It covers the main brush roller of a robot vacuum and leads the dirt to the bin. Positions are (rearward, up) from the roller's axis; y is to the right of the robot's centreline; all mm.
- Roller: bristle radius 20.3, 154 long.
- End plates close it at y −80 and 86, with screws at (−12, 21.2) and (39, 3).
- Bin inlet: y −21 to 27, 10 to 28 up, in a wall 55.5 behind the axis, sealed by 7 mm foam fixed to this part.
- A comb lies against it from below, top face at −2, screws 27 behind the axis at y −62 and 68. Its ramp, up to the bin's inlet, is the floor of the dirt's way.
- A removable guard below, top face at −11, has two front hooks, at y −50 and 60, 23.7 ahead, and two latches 10 wide, 38 behind at y −41 and 51. All catch at the axis' height.
- A 27.7 motor lies at (35.8, 35.2), from the left end to y −32.
- Keep this part below 37, also when the roller unit tips up by 4.5° about (48, 15) to ride over a bump.
- Roller torque 0.13 N m peak; 200,000 a year.

The end plates carry the roller and its gears, so the housing between them must stay straight over 166 mm. I mould it in glass-filled nylon with 2 mm walls; only the hood's sloping roof varies, from 1.6 mm at the arch to 2.7 mm at the top.

An arch of 20.8 mm radius follows the bristles with 0.5 mm of air. Behind it a flat shelf takes the comb's two screws. Two windows in the shelf let the guard's latches through to catch on its top, and two ribs on the front wall do the same for the hooks.

A hood in the middle, 54 mm wide inside, clears the motor's end by about 6 mm and narrows to a 48 × 18 mm mouth that matches the bin's inlet. Its flat face round the mouth takes the foam. Its top is 33 mm above the axis, and its front edge rises to 35.6 mm when the unit tips up.

The section is open below, so the core pulls straight down. The ends are open too: two slides form them with their screw holes, and a third forms the mouth.

The model, in FreeCAD:

```python
"""Roller housing.

x runs to the rear and y to the right from the robot's centre, z up from the floor. The roller's axis lies at x -35, z 19.
"""

import FreeCAD as App
import Part
from FreeCAD import Vector
from math import asin, cos, degrees, radians, sin, tan

WALL = 2
FINE_DRAFT = 0.6
PILOT = 2.05
BOSS = 6.2
BELLY = 8
ROLLER = (-35, 19)
CHAMBER_R, CHAMBER_Y, HOUSING_END, SHELF = 20.8, (-80, 86), 16, 17
DUCT_Y, DUCT_TOP, MOUTH, MOUTH_X = (-26, 32), 52, (-21, 27, 29, 47), HOUSING_END - 0.35
HOUSING_LUGS = [(-12, 21.2), (39, 3)]
LATCHES = [(3, -41), (3, 51)]
COMB_SCREWS = [(-8, -62), (-8, 68)]
HOOK_X = ROLLER[0] - CHAMBER_R - WALL - 0.9
HOOK_Y = (-50, 60)


def polar(radius, angle, centre=(0, 0)):
    return Vector(centre[0] + radius * cos(radians(angle)), 0, centre[1] + radius * sin(radians(angle)))


def arc(radius, start, end, centre):
    return Part.Arc(*(polar(radius, a, centre) for a in (start, (start + end) / 2, end))).toShape()


def hull(upper, lower):
    """The outline stretched round these circles (x, h, r), one above the other."""
    (x, h0, r0), (_, h1, r1) = upper, lower
    a = degrees(asin((r1 - r0) / (h0 - h1)))
    return [
        arc(r0, a, 180 - a, (x, h0)),
        Part.makeLine(polar(r0, 180 - a, (x, h0)), polar(r1, 180 - a, (x, h1))),
        arc(r1, 180 - a, 360 + a, (x, h1)),
        Part.makeLine(polar(r1, a, (x, h1)), polar(r0, a, (x, h0))),
    ]


def along_y(edges, y0, y1):
    """A profile (x, h), extruded from y0 to y1."""
    face = Part.Face(Part.Wire(edges))
    face.translate(Vector(0, y0, 0))
    return face.extrude(Vector(0, y1 - y0, 0))


def drafted(x0, x1, y0, y1, z0, z1, draft=FINE_DRAFT):
    """The rectangle, true to size at z0, extruded to z1 and narrowing on the way."""
    wires = []
    for z, d in ((z0, 0), (z1, abs(z1 - z0) * tan(radians(draft)))):
        corners = [(x0 + d, y0 + d), (x1 - d, y0 + d), (x1 - d, y1 - d), (x0 + d, y1 - d)]
        wires.append(Part.makePolygon([Vector(x, y, z) for x, y in corners + corners[:1]]))
    return Part.makeLoft(wires, True, True)


def drafted_disc(d, length, base, way=Vector(0, 0, 1)):
    """The disc, true to size at its base, narrowing on the way."""
    return Part.makeCone(d / 2, d / 2 - length * tan(radians(FINE_DRAFT)), length, base, way)


def housing_section(grow):
    """Chamber and rear shelf, seen from the left."""
    (x, h), r, lean = ROLLER, CHAMBER_R + grow, 0.2
    line = Part.makePolygon([
        polar(r, 1, ROLLER),
        Vector(x + r + 0.04, 0, SHELF + grow),
        Vector(HOUSING_END - WALL + grow - lean, 0, SHELF + grow),
        Vector(HOUSING_END - WALL + grow, 0, BELLY),
        Vector(x - r - lean, 0, BELLY),
        polar(r, 179, ROLLER),
    ])
    return [arc(r, 179, 1, ROLLER)] + line.Edges


def latch_window(x, y):
    y0 = y - 7.8 if y > 0 else y - 0.8
    return Part.makeBox(10.6, 8.6, WALL, Vector(x - 5.3, y0, SHELF))


def duct(w):
    points = [
        (ROLLER[0] - 8 - w, 36),
        (ROLLER[0] + 16 - w, DUCT_TOP - WALL + w),
        (MOUTH_X - WALL + w - 0.42, DUCT_TOP - WALL + w),
        (MOUTH_X - WALL + w, BELLY + 4),
        (ROLLER[0], BELLY + 4),
    ]
    return Part.makePolygon([Vector(x, 0, h) for x, h in points + points[:1]]).Edges


left, right = CHAMBER_Y
lugs = [(ROLLER[0] + x, ROLLER[1] + h) for x, h in HOUSING_LUGS]

hood = along_y(duct(WALL), -50, 50).common(
    drafted(-70, 30, DUCT_Y[0], DUCT_Y[1], BELLY, DUCT_TOP + 1))
throat = along_y(duct(0), -50, 50).common(
    drafted(-70 + WALL, 30 - WALL, DUCT_Y[0] + WALL, DUCT_Y[1] - WALL, BELLY, DUCT_TOP + 1))

p = along_y(housing_section(WALL), left, right).fuse(hood).removeSplitter()
for end, way in ((left, 1), (right, -1)):
    limit = drafted(-70, 30, end - 8.3, end + 8.3, BELLY, DUCT_TOP)
    for x, h in lugs:
        lug = along_y(hull((x, h, 3), (x, h - 5, 3.15)), end, end + way * 10)
        p = p.fuse(lug.common(limit)).removeSplitter()
    for x, h in lugs:
        p = p.cut(drafted_disc(PILOT, 7, Vector(x, end, h), Vector(0, way, 0)))

p = p.cut(along_y(housing_section(0), left - 1, right + 1))
p = p.cut(throat)

y0, y1, z0, z1 = MOUTH
mouth = Part.makeBox(5, y1 - y0, z1 - z0, Vector(HOUSING_END - 4, y0, z0))
mouth = mouth.makeFillet(3, [e for e in mouth.Edges if e.BoundBox.XLength > 1])
p = p.cut(mouth)

for x, y in COMB_SCREWS:
    p = p.fuse(drafted_disc(BOSS, 5.4, Vector(x, y, SHELF + WALL))).removeSplitter()
    p = p.cut(drafted_disc(PILOT + 0.15, 6, Vector(x, y, SHELF)))
for y in HOOK_Y:
    p = p.fuse(drafted(HOOK_X, HOOK_X + 1.6, y - 3, y + 3, BELLY, SHELF + WALL)).removeSplitter()
for x, y in LATCHES:
    p = p.cut(latch_window(x, y))

result = p.removeSplitter()
Part.show(result)
```
